Where a 0.8 mm stainless wire rope leaves a strut's end, something has to guide it as the robot changes shape.

Requirements:
- It sits in a nylon seat 7.2 mm across and 6.5 mm deep, with a shoulder at the bottom. The passage behind the shoulder is 2 to 3.2 mm wide, on the same axis. The seat slants out through the round side of the strut's nylon end, 27 mm from the strut's axis, so its outer wall is low: 3.2 mm above the shoulder on half the seats, and 0.1 mm on the other half.
- The rope runs straight out along the seat's axis at rest, and swings up to 42° from it in any direction.
- Tension is up to 137 N, and the rope may slide under load.
- The rope must not be bent round less than 20 times its own diameter.
- It may not stand proud of the seat.
- Dry indoor use, 240 pieces a year.

Steel rope sliding under 137 N would saw into bare nylon, so the guide is a separate hard-faced ring. It is turned from 6061 bar, then polished and hard anodised. Turning suits a round part at 240 a year.

Twenty rope diameters is 16 mm, so the bell has an 8 mm radius. Over its 5.5 mm length it turns through 43° (asin 5.5 / 8), just more than the 42° swing. It opens to 6 mm, which leaves a 0.5 mm lip inside the 7 mm outside diameter.

The 1.6 mm bore is twice the rope, so a straight rope runs clear of it. A 1 mm land behind the throat rests on the seat's shoulder. A bent rope pushes the eyelet sideways and inward, with up to 98 N in all (2 × 137 × sin 21°), which the seat's wall and shoulder should take, with glue only to keep the piece in place. Half the seats in the brief are too low for this: their outer wall is 0.1 mm high, so the piece stands 6.4 mm proud of it, and a rope that swings outward pushes with up to 92 N (137 × sin 42°) against little but the glue. On the other half the piece still stands 3.3 mm proud of the outer wall, which the brief forbids too. So the designer of the strut's ends and caps is asked, before either is made, to build the ends' nylon out round every seat to 32 mm from the strut's axis, 10.4 mm wide to pass the 11 mm notches in the end's cap, and to cut it off square at the seat's mouth. The notches, 21.5 mm high from the cap's open edge, must become 24 mm high, and the new nylon must follow their round tops 0.3 mm inside, or the cap will not close over it. The wall then reaches the mouth all round, at least 1.6 mm thick ((10.4 - 7.2) / 2), and takes the outward push. The eyelet is drawn for that seat: with its land it is 6.5 mm long, so its lip ends flush with the mouth. It should not be fitted in an end without the added nylon. The edges at the back are chamfered 0.3 mm.

CAD program (OpenSCAD, mm):

```openscad
// Eyelet. z = 0 is its throat, where the bell begins.

$fn = 96;

EDGE = 0.3;
EYELET_D = 7;
EYELET_BORE = 1.6;
EYELET_BEND = 8;
EYELET_BELL = 5.5;
EYELET_LAND = 1;

bore = EYELET_BORE / 2;
rim = EYELET_D / 2;
lip = [bore + EYELET_BEND - sqrt(pow(EYELET_BEND, 2) - pow(EYELET_BELL, 2)), EYELET_BELL];

bell_angle = asin(EYELET_BELL / EYELET_BEND);
bell_steps = 24;

module profile() {
    polygon(concat(
        [
            lip,
            [rim, EYELET_BELL],
            [rim, EDGE - EYELET_LAND],
            [rim - EDGE, -EYELET_LAND],
            [bore + EDGE, -EYELET_LAND],
            [bore, EDGE - EYELET_LAND]
        ],
        // the bell, from the throat up to the lip
        [for (i = [0 : bell_steps - 1])
            let (a = bell_angle * i / bell_steps)
            [bore + EYELET_BEND * (1 - cos(a)), EYELET_BEND * sin(a)]]
    ));
}

rotate_extrude() profile();
```
